- Holds a drone's folded arm at the frame's side during transport, and lets go when pulled by hand.
- Datum: the frame beam's flat outer face, level with the folded arm; x outward, y away from the beam's middle.
- Arm: painted carbon tube, 50 mm in diameter, with its axis at x 77.7, square to y and up to 4.4° off square to x, leaning either way. It arrives from outside.
- Beam: two M5 screws at y −58 and −78. The flat face runs from y −25 to −110. At the rear arms a cable duct's flange, 2 mm thick, covers it from the tube's side down to y −41 at the rest's middle plane, and to y −46 at 17 mm to one side. A screw head on that flange, at y −35, reaches out to x 6.
- Hold at least 100 N outward at the tube, and don't mark its paint.
- Front and rear arms lie on opposite sides of their beam's middle; one part should serve both.
- 5 to 45 °C, sun, pesticide.
- Yearly need: 12,000.

A snap jaw needs no latch and no second hand. It has to spread without cracking and be soft on paint, so I use TPU of 72 Shore D, injection-moulded in one piece.

The jaw is a 50 mm bore in a 10 mm wall. Its mouth is 40 mm wide at the middle plane, so the tube must spread it by 10 mm. I estimate 140 N to pull the tube out; a test must confirm it, hot and cold.

The screws sit well to one side of the tube, so a sloping strut joins the jaw to a 10 mm foot. The part is symmetrical about its middle plane, so it suits a tube that leans either way and one shape can serve all four arms. At the rear arms a corner of a flat-backed foot would run up to 2.6 mm into the cable duct's flange. So from y −47 toward the tube the foot's back stands 3 mm off the beam, which clears the flange by 1 mm, and the foot is 10 mm thick, so that the step leaves 8 mm at the strut's root. The step slopes down to the beam's face at y −50, because a pull on the tube stretches the plastic there and a square corner could start a tear. The mould parts in the same plane: the bore widens by 4 degrees to either side, which also makes room for most of the tube's slant. At the full 4.4° the tube presses 0.2 mm into one edge of the jaw, which the plastic can give.

A small hole is cored from each side where strut and jaw meet, because that corner is thickest. The two screw holes are drilled afterwards.

The model, in CadQuery:

```python
"""Arm rest."""

import math
import cadquery as cq

DRAFT = 1
CLEAR = {3: 3.4, 4: 4.5, 5: 5.5, 6: 6.6, 8: 8.2, 12: 12.4}
TUBE_D = 50
REST_OUT, REST_W, REST_WALL, JAW_WALL, REST_MOUTH, REST_SCREWS = 77.7, 34, 10, 10, 40, (-58, -78)
REST_STEP = 3  # the foot's back clears the cable duct's flange at the rear arms


def tan(degrees):
    return math.tan(math.radians(degrees))


def polar(radius, degrees):
    return radius * math.cos(math.radians(degrees)), radius * math.sin(math.radians(degrees))


def boss(at, radius, start, end, draft=DRAFT):
    """An upright cone that has its radius at start and narrows toward end."""
    height = end - start
    return cq.Workplane(obj=cq.Solid.makeCone(radius, radius - height * tan(draft), height, cq.Vector(*at, start)))


def drafted(points, height, draft=DRAFT):
    """Lofts a polygon upward, narrowing as it goes, with sharp corners."""
    base = cq.Wire.makePolygon([cq.Vector(*p) for p in points], close=True)
    end = base.offset2D(-height * tan(draft), "intersection")[0].moved(cq.Location((0, 0, height)))
    return cq.Workplane(obj=cq.Solid.makeLoft([base, end], True))


def rest_half(strut):
    """The upper half of the rest, about a given half of the strut."""
    top, r = REST_SCREWS[0] + 11, TUBE_D / 2
    core = polar(r + JAW_WALL - 3, 217)
    step = [(-1, top - REST_STEP - 1), (REST_STEP, top), (REST_STEP, top + 9), (-1, top + 9)]
    return (
        strut
        .cut(drafted(step, REST_W / 2, -DRAFT))
        .union(boss((REST_OUT, 0), r + JAW_WALL, 0, REST_W / 2))
        .cut(boss((REST_OUT, 0), r, 0, REST_W / 2, -4))
        .cut(boss((REST_OUT + core[0], core[1]), 2, 3, REST_W / 2, -DRAFT))
        .cut(boss((REST_OUT + 2 * math.sqrt(r ** 2 - REST_MOUTH ** 2 / 4), 0), r, 0, REST_W / 2, -4))
    )


def rest_moulding():
    """A jaw of 72 Shore D on a strut; the folded arm snaps into it, and comes out at an estimated 140 N."""
    top, bottom = REST_SCREWS[0] + 11, REST_SCREWS[1] - 7
    strut = [(0, top + 3), (0, bottom), (REST_WALL, bottom), (REST_WALL, top - 4), (REST_OUT - 10, -14), (REST_OUT - 15, -5.5)]
    upper = rest_half(cq.Workplane("XY").polyline(strut).close().extrude(REST_W / 2, taper=DRAFT))
    lower = rest_half(drafted(strut, REST_W / 2)).mirror("XY")
    return upper.union(lower)


screw_holes = (
    cq.Workplane("YZ")
    .pushPoints([(y, 0) for y in REST_SCREWS])
    .circle(CLEAR[5] / 2)
    .extrude(REST_WALL + 1, both=True)
)

result = rest_moulding().cut(screw_holes)
```
